A geared motor winds a spring by pulling a hook-shaped pawl round with it. This part carries the pawl on the driven shaft. Datum: the shaft's axis. Angles run anticlockwise from the direction of the shaft's flats, seen from the side of the retaining sleeve.

- Shaft: 20 diameter with two flats, 15 across and 2.4 long, ending at a shoulder. A sleeve, 25 across, must keep the part at that shoulder, with 0.2 of end play.
- Pawl pivot: a 5 mm spigot, riveted in, at 29.5 radius and 4°.
- Pawl: 3 thick, on the side away from the sleeve, its middle 4.3 from this part's face. It hooks its ratchet at about 20 radius and 55°.
- Pawl spring's anchor: a pressed 2 mm spring pin at 17.5 radius and 98°.
- Torque: 17 N·m at most, always one way.
- A fixed post reaches in to 35.7 from the axis, and the part turns full circles past it.
- Greased, indoors, 10,000 windings. 3,000 a year.

The torque leaves through the flats to the shaft, which makes them a critical place. Each flat is 13.2 long, so 17 N·m gives a couple of about 1.9 kN on half-faces of 6.6 × 2.4, or 120 MPa on average and about twice that at the ends. C45 bears this; soft sheet would soon wear loose.

The plate is 3 thick, more than the flats' 2.4, so that the sleeve bears on the arm and not on the shaft. The hub's radius is 14, which leaves 3.9 outside the bore. From there the arm tapers to a 5.5 radius round the pawl's pivot and ends 35.0 from the axis, 0.7 inside the post. In the plate's own plane, bending stays near 40 MPa. But the pawl pulls with about 850 N, 5.8 from the plate's middle. Beside the pivot, where the arm is 14.5 wide, this bends it flatwise with 3.6 N·m, or 170 MPa, and twists it with 3.3 N·m, or 90 MPa. Together that makes about 240 MPa. The hub is worse off: the same load runs on to the bore's corners, where only two strips of about 5 × 3 are left. There the bending gives 240 MPa and the twist 155 MPa, together about 360 MPa. Normalised C45 yields at 340 MPa, so the arm must be quenched and tempered, to yield at 490 MPa. A slim finger, 4.8 wide, carries the spring's anchor, which is lightly loaded.

At this volume the outline is laser cut. The small holes are drilled, as rivet and spring pin need true bores. Then the arm is quenched and tempered, and zinc plating finishes it.

CAD program (CadQuery, mm):

```python
"""Pawl arm."""

import math
import cadquery as cq

RIVET_PLAY = 0.1
KEY_PLAY = 0.15


def polar(r, angle, centre=(0, 0)):
    return centre[0] + r * math.cos(math.radians(angle)), centre[1] + r * math.sin(math.radians(angle))


PLATE = 3  # the arm's thickness
STUD_SPIGOT = 5
RACE_D = 20
PAWL_ARM_FLATS = (RACE_D, 15)
HOOK_ANGLE = 55

# Polar positions about the shaft's axis, which is the arm's origin
PIVOT_R, PIVOT_ANGLE = 29.5, HOOK_ANGLE - 51
ANCHOR_R, ANCHOR_ANGLE = 17.5, HOOK_ANGLE + 43
MOTOR_PAWL_PIVOT = polar(PIVOT_R, PIVOT_ANGLE)
MOTOR_PAWL_ANCHOR = polar(ANCHOR_R, ANCHOR_ANGLE)

HUB_R = 14
PIVOT_END_R = 5.5
ANCHOR_END_R = 2.4


def two_flats(d, across):
    return (
        cq.Workplane("XY")
        .circle(d / 2)
        .extrude(PLATE)
        .intersect(cq.Workplane("XY").rect(2 * d, across).extrude(PLATE))
    )


# Tapered arm from the hub to the pivot, with tangent sides
lean = math.degrees(math.acos((HUB_R - PIVOT_END_R) / PIVOT_R))
low, high = PIVOT_ANGLE - lean, PIVOT_ANGLE + lean
arm = (
    cq.Workplane("XY")
    .moveTo(*polar(HUB_R, high))
    .threePointArc(polar(HUB_R, PIVOT_ANGLE + 180), polar(HUB_R, low))
    .lineTo(*polar(PIVOT_END_R, low, MOTOR_PAWL_PIVOT))
    .threePointArc(
        polar(PIVOT_END_R, PIVOT_ANGLE, MOTOR_PAWL_PIVOT),
        polar(PIVOT_END_R, high, MOTOR_PAWL_PIVOT),
    )
    .close()
    .extrude(PLATE)
)

# Finger that carries the spring anchor
finger = (
    cq.Workplane("XY")
    .transformed(rotate=(0, 0, ANCHOR_ANGLE))
    .center(ANCHOR_R / 2, 0)
    .slot2D(ANCHOR_R + 2 * ANCHOR_END_R, 2 * ANCHOR_END_R)
    .extrude(PLATE)
)
arm = arm.union(finger)

# Pivot, anchor and keyed holes
arm = (
    arm.faces(">Z")
    .workplane(origin=(0, 0, 0))
    .pushPoints([MOTOR_PAWL_PIVOT])
    .hole(STUD_SPIGOT + RIVET_PLAY)
    .faces(">Z")
    .workplane(origin=(0, 0, 0))
    .pushPoints([MOTOR_PAWL_ANCHOR])
    .hole(2)
)
key_d, key_across = PAWL_ARM_FLATS
arm = arm.cut(two_flats(key_d + KEY_PLAY, key_across + KEY_PLAY))

result = arm
```
